A steel tube hangs a carton gripper below a robot's wrist. Your part ends the tube and joins it to the gripper's frame.

Zero is the frame's top face, 220 mm wide:
- It has an 80 mm centring bore, 13 mm deep.
- Ten M8 threads, 20 mm deep, lie on a 160 mm circle at 0°, ±30° and ±60°, and again opposite.
- A 10 mm pin stands 15 mm proud at 90° on the same circle.
- The tube, 101.6 × 6 mm, mild steel, comes down on the centre and ends 10 mm above the face.

If the robot runs the jaws into something, the joint sees 1,030 N m of bending. The gripper comes off for repair now and then and must go back to the same place. The joint to the tube is permanent. Indoors. 400 a year.

A permanent joint to a mild steel tube means welding, so the foot is S235 too. It is turned and drilled with 1 mm left on the underside and the spigot. The weld's heat pulls these out of true, so they are turned to size, and the pin's hole is reamed, once the foot is on the tube. Paint comes last and stays off the underside, the spigot and the pin's hole, as the spigot has only 0.04 mm of play.

The tube drops into a socket 102 mm across and 8 mm deep, which holds it square for the fillet weld. At 1,030 N m the tube itself sees 25 MPa.

Below, a spigot of 79.96 mm, 12 mm long, centres the foot in the frame without reaching the bottom of the bore. With the reamed 10.03 mm hole for the pin, the gripper returns to the same place.

The flange is 18 mm thick and 188 mm across, which leaves 9.5 mm of steel outside the ten 9 mm holes. The worst screw gets 1,030,000 × 69.3 / 25,600 = 2,790 N, little for an M8. Between a screw's head and the tube there are 22 mm, room for the weld and a key.

A 64 mm bore takes out metal that the middle doesn't need.

The model, in CadQuery:

```python
"""Extension foot."""

import math
import cadquery as cq

CLEAR = {3: 3.4, 4: 4.5, 5: 5.5, 6: 6.6, 8: 9, 10: 11, 12: 13.5, 16: 17.5, 20: 22}


def polar(r, angle, centre=(0, 0)):
    return centre[0] + r * math.cos(math.radians(angle)), centre[1] + r * math.sin(math.radians(angle))


TOOL_PILOT = 80  # ISO 9409-1-125-6-M10, centring bore 80 H7
DISC_T = 6
TUBE_D = 101.6
EXTENSION_FLANGE_D = 188
EXTENSION_FLANGE_T = 18
FOOT_CIRCLE = 160  # the foot's ten M8 screws, 30 degrees apart, with a gap at -90 degrees and the pin at 90
FOOT_SPOTS, FOOT_DOWEL = [polar(FOOT_CIRCLE / 2, side + a) for side in (0, 180) for a in range(-60, 61, 30)], (0, FOOT_CIRCLE / 2)
TUBE_SOCKET = 8
TOOL_SPIGOT = DISC_T + 6

flange = (
    cq.Workplane("XY")
    .circle(EXTENSION_FLANGE_D / 2)
    .extrude(EXTENSION_FLANGE_T)
    .faces("<Z").edges().chamfer(1)
    .faces(">Z").edges().chamfer(2)
)
spigot = cq.Workplane("XY").circle((TOOL_PILOT - 0.04) / 2).extrude(-TOOL_SPIGOT)

result = (
    flange.union(spigot)
    .faces(">Z").workplane(origin=(0, 0, 0))
    .cboreHole(64, TUBE_D + 0.4, TUBE_SOCKET)
    .faces("<Z").edges().chamfer(1)
    .faces(">Z").edges(cq.selectors.RadiusNthSelector(0)).chamfer(1)
    .faces(">Z").workplane(origin=(0, 0, 0))
    .pushPoints(FOOT_SPOTS)
    .hole(CLEAR[8])
    .faces(">Z").workplane(origin=(0, 0, 0))
    .pushPoints([FOOT_DOWEL])
    .hole(10.03)
)
```
